Two parallel struts make one leg of a drone, and a battery pack stands against their outer side. The brace ties the struts together and keeps the pack from shifting along the skid. Datum: midway between the struts, level with their screw holes; x outwards, y along the skid, z up the struts, mm.

- Struts: 16 mm tubes at y ±52, each with a 3.2 hole through it along y at z 0.
- Two other fittings rest on the brace's top, at z 12.
- Pack body: back face at x 21.5, 148 wide, corners of 7 mm radius. Its sides are sunk from x 33 outwards. It is set in from outside and lowered by 38.
- A 20 wide strap runs down behind the brace, at x -12.
- Load: the 3.8 kg pack pushes along y with 110 N in a 3 g jolt.
- Outdoors. 4,000 a year.

The struts fix the pitch, and the strap and the pack bound the depth, so the brace is a bar from x -12 to x 20 with an eye for each strut. I mould it in ASA, which stands the weather, 24 mm high and parted at half height.

A solid bar would sink and warp as it cools. Openings right through it leave walls of about 2.5 to 3 mm, with more plastic where the screws bite. The flare at the top thins the front wall to 1.7 mm at its edge.

Each strut is held by one self-tapping screw from the end of the bar. It passes through the strut's hole and grips the plastic behind it, so the brace can't slide or turn.

Two cheeks reach out to x 40 beside the pack. Their inner faces are at y ±76, which leaves 2 mm on each side for lowering it. They touch the pack ahead of its sunk sides, about 11 mm from their root: The section there is 24 mm high and 4 mm thick, but the flare thins it to 2.7 mm over the top 8 mm, which leaves a section modulus of about 51 mm³: 110 N x 11 mm / 51 mm³ is 24 MPa, about half of ASA's yield strength. Their inner tips are bevelled so that the pack finds its way in.

CAD program (FreeCAD, mm):

```python
"""Leg brace."""

import math

import FreeCAD as App
import Part
from FreeCAD import Vector

SIDES = (-1, 1)
STRUT_Y = 52
UP = Vector(0, 0, 1)
ST29_CLEAR = 3.2
ST29_PILOT = 2.3
LEAD_IN = 0.5
SLIGHT = 0.6
STRUT_D = 16
PACK_SIZE = (70, 151, 195)  # over the pack's end caps, which stay above and below the brace
PACK_X = 55
PACK_BACK = PACK_X - PACK_SIZE[0] / 2
SHOE_IN = -12
BRACE_H = 24
PACK_RAMP = (1.2, 8)  # width and height of the flare at the brace's top
PACK_GUIDE_Y, PACK_GUIDE_T, PACK_GUIDE_L = PACK_SIZE[1] / 2 + 0.5, 4, 20  # cheeks on the brace centre the pack along the skid
EYE_D = STRUT_D + 0.2
FIT_ROUND = 8
POCKET_ROUND = 1.5
BRACE_POCKETS = (((-9, 1.2), (17, 1.2), (17, 50.8), (11.5, 50.8), (8, 44), (3, 38.8), (-3, 38.8), (-9, 45.5)), ((11.5, 53.2), (17, 53.2), (17, 78), (7, 60.5)))


def slope(degrees):
    return math.tan(math.radians(degrees))


def outline(points, radii, z, grow=0):
    """A counter-clockwise plan at height z with rounded corners, its sides moved outward by grow."""
    points = [Vector(x, y, z) for x, y in points]
    corners = []
    for i, radius in enumerate(radii):
        point = points[i]
        before = (point - points[i - 1]).normalize()
        after = (points[(i + 1) % len(points)] - point).normalize()
        outward = Vector(before.y + after.y, -before.x - after.x, 0)
        corner = point + outward * (grow / (1 + before.dot(after)))
        if not radius:
            corners.append((corner,))
            continue
        # an outer corner's radius grows with the plan, an inner corner's shrinks
        r = radius + math.copysign(1, before.cross(after).z) * grow
        half_turn = before.getAngle(after) / 2
        reach = r * math.tan(half_turn)
        middle = corner + (after - before).normalize() * (r / math.cos(half_turn) - r)
        corners.append((corner - before * reach, middle, corner + after * reach))
    edges = []
    for i, corner in enumerate(corners):
        edges.append(Part.LineSegment(corners[i - 1][-1], corner[0]).toShape())
        if len(corner) == 3:
            edges.append(Part.Arc(*corner).toShape())
    return Part.Wire(edges)


def drafted(points, radii, height, taper=SLIGHT):
    """A prism that narrows both ways from its parting; with a negative taper, a hollow that widens."""
    grow = -height / 2 * slope(taper)
    sections = [outline(points, radii, z, g) for z, g in ((-height / 2, grow), (0, 0), (height / 2, grow))]
    return Part.makeLoft(sections, True, True)


def eye_pin(at, along, length, d=EYE_D):
    """One half of a moulded bore: it widens from its waist, and its mouth has a lead-in."""
    mouth = d + 2 * length * slope(SLIGHT)
    waist = Part.makeCone(d / 2, mouth / 2, length - LEAD_IN, at, along)
    lead_in = Part.makeCone(mouth / 2, mouth / 2 + LEAD_IN, LEAD_IN, at + along * (length - LEAD_IN), along)
    return waist.fuse(lead_in)


def handed(points, side):
    """A plan's corners on one side of the x axis, in the same sense."""
    return [(x, side * y) for x, y in points][::side]


def pin_hole(at, along, length):
    """For a self-tapping screw that passes a tube and bites behind it."""
    return [
        Part.makeCylinder(ST29_CLEAR / 2, -SHOE_IN, at, along),
        Part.makeCylinder(ST29_PILOT / 2, length, at, along),
    ]


def pack_ramp(top, half=PACK_GUIDE_Y):
    """Flares the pack's way toward the top of a block."""
    run, rise = PACK_RAMP
    back, front = PACK_BACK, PACK_X + PACK_SIZE[0] / 2
    points = [(back, -half), (front, -half), (front, half), (back, half)]
    radii = [POCKET_ROUND] * 4
    return Part.makeLoft([outline(points, radii, z, grow) for z, grow in ((top - rise, 0), (top, run))], True, True)


BRACE_HALF, BRACE_PIN = STRUT_Y - SHOE_IN, 27

inner, outer, tip = PACK_GUIDE_Y, PACK_GUIDE_Y + PACK_GUIDE_T, PACK_BACK + PACK_GUIDE_L
half = [(PACK_BACK, inner), (tip - 7, inner), (tip, inner + 1.5), (tip, outer), (PACK_BACK - 6, outer), (6, BRACE_HALF), (SHOE_IN, BRACE_HALF)]
half_radii = [POCKET_ROUND, 0, 0, 0, POCKET_ROUND, POCKET_ROUND, FIT_ROUND]

brace = drafted(half + handed(half, -1), half_radii + half_radii[::-1], BRACE_H)
brace = brace.cut(pack_ramp(BRACE_H / 2))
for side in SIDES:
    for corners in BRACE_POCKETS:
        brace = brace.cut(drafted(handed(corners, side), [POCKET_ROUND] * len(corners), BRACE_H, -SLIGHT))
    for along in (UP, -UP):
        brace = brace.cut(eye_pin(Vector(0, side * STRUT_Y, 0), along, BRACE_H / 2))
    for hole in pin_hole(Vector(0, side * BRACE_HALF, 0), Vector(0, -side, 0), BRACE_PIN):
        brace = brace.cut(hole)

result = brace.removeSplitter()
Part.show(result)
```
